A blower in a disinfection robot draws room air through a filter in the cabinet's wall and a duct behind it. Between duct and filter is a gap, through which it would also draw air from inside the cabinet. This part shuts that gap.

1. The duct ends in a flat rim, 90 × 90 mm with 24 mm corners. Its opening is 72 × 72 mm with 18 mm corners.
2. Rim and filter frame are parallel, 4 mm apart. The frame is flat, with a 73.5 mm square window.
3. The filter's M4 nuts stand on the frame, 82.5 mm apart each way, 8.1 mm over their corners. Keep clear of them.
4. The duct is pushed in from the side, with no hand behind it, so the part must already be in place on it.
5. Low suction, damp air, traces of disinfectant. 100 a year.

With 4 mm between two flat faces and hardly any pressure, soft closed-cell EPDM foam is enough. I use 6 mm sheet. Squeezed to 4 mm it gives up a third of its thickness, which takes up small errors of angle between duct and wall without pushing hard on the filter.

The sheet is self-adhesive. The seal is stuck to the duct on the bench and travels in with it.

It follows the rim, 90 × 90 mm outside and 72 × 72 mm inside, so the band is 9 mm wide and doesn't narrow the duct's opening. The 24 mm outer corners matter: they pass 4.6 mm from the axes of the filter's studs, and the nuts need 4.1 mm. At the window's corners they leave under 2 mm of foam on the frame, which is the seal's weak spot.

A laser cuts the outline from the sheet, with no die to pay for at this number.

The model, in FreeCAD:

```python
"""Intake seal. Sticks to the intake duct's rim, and presses on the filter's frame."""

import FreeCAD as App
import Part
from FreeCAD import Vector

FOAM = 6
INTAKE_MOUTH = (76, 76, 20)
INTAKE_RIM = (90, 90, 24)
INTAKE_WALL = 2


def intake_section(size, inset=0):
    radius = size[2] - inset
    x = size[0] / 2 - inset - radius
    y = size[1] / 2 - inset - radius
    corners = [(x, y, 0), (-x, y, 90), (-x, -y, 180), (x, -y, 270)]
    arcs = [
        Part.makeCircle(radius, Vector(cx, cy, 0), Vector(0, 0, 1), angle, angle + 90)
        for cx, cy, angle in corners
    ]
    edges = []
    for a, b in zip(arcs, arcs[1:] + arcs[:1]):
        edges += [a, Part.makeLine(a.Vertexes[-1].Point, b.Vertexes[0].Point)]
    return Part.Face(Part.Wire(edges))


down = Vector(0, 0, -FOAM)
seal = intake_section(INTAKE_RIM).extrude(down)
seal = seal.cut(intake_section(INTAKE_MOUTH, INTAKE_WALL).extrude(down))

result = seal
Part.show(result)
```
